- Function: sliding cross handle of a small screw press for bicycle chains. Centred, it is spun; slid to one end, it gives leverage.
- It runs through a 6.2 mm cross hole in a screw head 11.2 mm across. The hole is countersunk to 8.4 mm at both ends.
- A soft cap goes on each end and stops the slide. Measured from the bar's end, each cap covers 10 mm, has a 5.7 mm bore, and has an inner ring 5.2 mm across between 2.7 and 4.5 mm.
- The screw needs 5.2 N m, with at most 120 N of hand force at the inner end of a cap.
- In store it lies along the tool, which reaches 97 mm from the screw axis; 130 mm is allowed.
- A full hand, 200 N, may bear 2.5 mm past its end.
- Bare hands, oil, damp garage.
- 100,000 a year.

The hole and the cap bores call for 6 mm round, which is plain wire: 0.2 mm of play in the head and 0.3 mm of squeeze in the caps.

The bar is 78.5 mm long. With one cap against the head, the inner end of the other is 53 mm from the screw axis, so 5.2 N m takes 98 N. It fits easily along the stored tool.

With 200 N at the far end, the bar bends where it leaves the head: 12.2 N m gives 574 MPa. Boron steel 23MnB4 hardened to 36 HRC yields at about 1000 MPa, so it stays straight.

Near each end is a rolled groove, 2.2 mm wide and 5.2 mm across, starting 2.5 mm from the end. It gives the cap's ring 0.2 mm of play on each side. The 0.5 mm end chamfers lead the bar into the caps.

The wire is cropped and chamfered on a header. Barrel-plated nickel resists rust and handling.

The part in CadQuery (millimetres):

```python
"""Bar."""

import cadquery as cq

BAR_D, BAR_L = 6, 78.5
BAR_CHAMFER, GROOVE_D, GROOVE_W, GROOVE_AT = 0.5, 5.2, 2.2, 2.5  # a rolled groove near each end

bar = (
    cq.Workplane("XY")
    .circle(BAR_D / 2)
    .extrude(BAR_L / 2, both=True)
    .faces("<Z or >Z")
    .edges()
    .chamfer(BAR_CHAMFER)
)

for side in (1, -1):
    groove = (
        cq.Workplane("XY", origin=(0, 0, side * (BAR_L / 2 - GROOVE_AT - GROOVE_W / 2)))
        .circle(BAR_D)
        .circle(GROOVE_D / 2)
        .extrude(GROOVE_W / 2, both=True)
    )
    bar = bar.cut(groove)

result = bar
```
